A whip aerial stands beside the right-hand face of a robot's mast, and this piece carries it. Datum: the aerial's upright axis, 24 mm out from the mast's flat face, and a level line on that face.

- Aerial: M12 foot, 20 mm across, seated 30 mm above the level line, nut below; 208 mm tall, 40 g.
- Mast: two M4 threads, 30 mm ahead of the axis, 20 above and 20 below the line.
- The lead leaves the mast on the line, 8 mm ahead of the axis, through a bush 17 mm across. Keep rain off it, and let water out.
- The flat face reaches 44 mm ahead of the axis and 23 behind.
- A branch may push the tip with 20 N.
- Outdoors; 200 a year.

Rain must stay off the lead, so I fold a small box rather than an open angle: front, top and two sides, open below to drain. It is 38 wide, 60 high and 48 deep, in 2 mm 5052. The bush just fits between the sides.

The threads are all ahead of the aerial, so only the leading side has a foot, 18 mm wide with two 4.5 mm holes. The other side runs on to the mast and rests its edge there.

With 20 N at the tip, 238 mm above the line, the bracket sees 4.8 N m. Over screws 40 mm apart that pulls one with about 120 N. The foot bends over the 11 mm from screw to box side; taking 30 mm of its length, that is about 65 MPa, which the sheet stands. The top has a 12.5 mm hole, 24 mm from the mast; 12 would leave the M12 foot no play, and less under paint. Corner reliefs keep the folds apart.

On its front fold alone, 29 mm wide between the reliefs, the top would be too weak: 20 N at 208 mm above it brings 4.2 N m, or about 215 MPa, where 5052-H32 yields at about 190. The reliefs also leave a 4.5 mm gap at each upper front corner, and slits beside the top, that would let rain in. So, before painting, I have the top welded to both sides over its whole depth, and the two corners welded shut. At the mast the weld also fills the notch where the bracket's foot turns away from the top, and is ground flush there so that the bracket lies flat. The sides then share the load, and about 70 MPa is left round the aerial's foot, under the 90 or so at which weld-softened 5052 yields; the 65 MPa in the bracket's own foot is under it too. The model below shows the sheet as folded, with the gaps that the welds fill.

The model, in build123d:

```python
"""Right aerial bracket. The origin lies on the mast's face, on the level line and 24 mm in from the aerial's axis; y is up."""

from math import cos, radians, sin, tan
from build123d import *

CLEAR = {3: 3.4, 4: 4.5, 5: 5.5, 6: 6.6, 8: 9}
BEND_R = {0.5: 2, 1.5: 1.5, 2: 2, 3: 4, 4: 5, 6: 8}  # inside radius for each sheet thickness
COVER_T = 2
AERIAL_BOX = (48, 38, 60)
AERIAL_SCREW = (30, 20)
LOW, HIGH = (Align.CENTER, Align.CENTER, Align.MIN), (Align.CENTER, Align.CENTER, Align.MAX)
CUT = Mode.SUBTRACT


def at(origin, normal=(0, 0, 1), x=None):
    """A work plane."""
    return Plane(origin, x or ((0, 1, 0) if abs(normal[0]) > 0.99 else (1, 0, 0)), normal)


def level(z, way=1):
    return at((0, 0, z), (0, 0, way))


def outline(points):
    """A face through corners (x, y), or (x, y, radius) where one is rounded."""
    face = Face(Wire.make_polygon([p[:2] for p in points]))
    for x, y, r in [p for p in points if len(p) == 3]:
        face = face.fillet_2d(r, [face.vertices().sort_by_distance((x, y, 0))[0]])
    return face if face.normal_at().Z > 0 else -face


def oblong(x0, x1, y0, y1, r=None):
    return outline([(x, y, r) if r else (x, y) for x, y in ((x0, y0), (x1, y0), (x1, y1), (x0, y1))])


def prism(plane, face, height, mode=Mode.ADD):
    extrude(plane * face, amount=abs(height), dir=plane.z_dir * (1 if height > 0 else -1), mode=mode)


def boss(plane, points, d, height, mode=Mode.ADD):
    with Locations(*[plane.location * Pos(*p) for p in points]):
        Cylinder(d / 2, abs(height), align=LOW if height > 0 else HIGH, mode=mode)


def holes(plane, points, d, depth):
    boss(plane, points, d, -depth, CUT)


def fold(parent, a, b, angle, t, points, short=0):
    """Bends a flange off the edge a-b of a sheet whose metal lies left of that edge and under the plane.
    points: its outline, x about the edge's middle and y from the sharp corner. A positive angle folds toward the metal."""
    r, a, b = BEND_R[t], Vector(a), Vector(b)
    skin = r + t if angle > 0 else r
    back, half, way = skin * tan(radians(abs(angle) / 2)), (b - a).length / 2, (b - a).normalized()
    edge = Plane(parent.from_local_coords((a + b) / 2), parent.x_dir * -way.X + parent.y_dir * -way.Y, parent.z_dir)
    prism(edge, oblong(-half, half, -back, 0), -t, CUT)
    start = Plane(edge.from_local_coords((0, -back, 0)), edge.x_dir, edge.y_dir)
    axis = Axis(edge.from_local_coords((0, -back, -skin if angle > 0 else skin)), edge.x_dir * (-1 if angle > 0 else 1))
    revolve(start * oblong(short - half, half - short, 0, t), axis, abs(angle))
    flange = Plane(edge.origin, edge.x_dir, edge.z_dir * cos(radians(angle)) + edge.y_dir * sin(radians(angle)))
    prism(flange, (outline(points) & oblong(-999, 999, back, 999)).face(), -t)
    return flange


def leaf(width, length, r=None):
    """A plain flange's outline."""
    return [(-width / 2, 0), (width / 2, 0), *[(s * width / 2, length, r) if r else (s * width / 2, length) for s in (1, -1)]]


def aerial_bracket(s):
    """A small box on the mast's side, open below; z points away from the mast and s * x ahead.
    Its top is welded to both sides over its whole depth, and its upper front corners are welded shut."""
    (out, w, h), t = AERIAL_BOX, COVER_T
    face = level(out)
    prism(face, oblong(-w / 2, w / 2, -h / 2, h / 2), -t)
    top = fold(face, (w / 2, h / 2), (-w / 2, h / 2), 90, t, leaf(w - 4.4, out), short=4.5)
    for k in (-1, 1):
        side = fold(face, (k * w / 2, -k * h / 2), (k * w / 2, k * h / 2), 90, t, leaf(h, out - t * (k == s)), short=4.5)
        if k == s:
            fold(side, (h / 2, out - t), (-h / 2, out - t), -90, t, leaf(h, 18, 3))
    holes(level(t), [(s * AERIAL_SCREW[0], k * AERIAL_SCREW[1]) for k in (-1, 1)], CLEAR[4], t)
    holes(top, [(0, out / 2)], 12.5, t)  # the aerial's M12 foot, with room for paint


with BuildPart() as p:
    aerial_bracket(1)

result = p.part
```
